An electrician sets a transformer's output to 120/240 V or to 120 V alone by moving two identical connecting pieces among four terminals in a row, with ordinary spanners and the power off. The terminals have flat, tinned upright faces in one plane, with M8 bolts 69 mm apart; from the midpoint between any two neighbouring bolts, each face runs from 13.5 to 55.5 mm sideways, 23 mm down and 16 mm up, and the next terminal, which may be at another voltage, begins at 82.5 mm. Both pieces lie one on the other across the middle pair for 120/240 V, where an M6 bolt for bonding the neutral must also fit at the midpoint, or one lies across each outer pair for 120 V, when each carries 104 A; 2,000 pieces are needed a year.

All the pairs have the same 69 mm pitch, so one flat, symmetrical bar serves both settings and can't be fitted the wrong way round. It has a 9 mm hole for M8 at each end and a 6.6 mm hole in the middle for the neutral's bonding bolt.

The bar is 111 mm long, which ends it flush with the outer edges of the two terminals. It covers their full width and still leaves 27 mm to the next one. At 34 mm high and 3 mm thick, it has 25 x 3 = 75 mm² left beside an M8 hole, so 104 A gives 1.4 A/mm². Between the bolts it loses only about 0.2 W: 104² A² x 19 µΩ.

Aluminium 1350 is chosen for conductivity, since the bar carries current and hardly any force. Tin keeps oxide out of joints that may be undone and remade. At 2,000 a year a flat blank is laser cut, without paying for a die.

The model, in OpenSCAD:

```openscad
// Link. The terminals stand in the order X1, X3, X2, X4.
// Both links join X2 to X3 for 120/240 V; for 120 V they join X1 to X3 and X2 to X4.

$fn = 96;

M6_CLEAR = 6.6;
M8_CLEAR = 9;
PLATE = 3;
TERMINAL_W = 42;
X_PITCH = 69;
LINK_H = 34;
CORNER_R = 2;
eps = 0.01;

module hole(d) {
    translate([0, 0, -eps])
        cylinder(d = d, h = PLATE + 2 * eps);
}

module link() {
    difference() {
        linear_extrude(PLATE)
            offset(r = CORNER_R)
                square([X_PITCH + TERMINAL_W - 2 * CORNER_R, LINK_H - 2 * CORNER_R], center = true);
        hole(M6_CLEAR);  // for the neutral's bonding bolt
        for (x = [-X_PITCH / 2, X_PITCH / 2])
            translate([x, 0, 0])
                hole(M8_CLEAR);
    }
}

link();
```
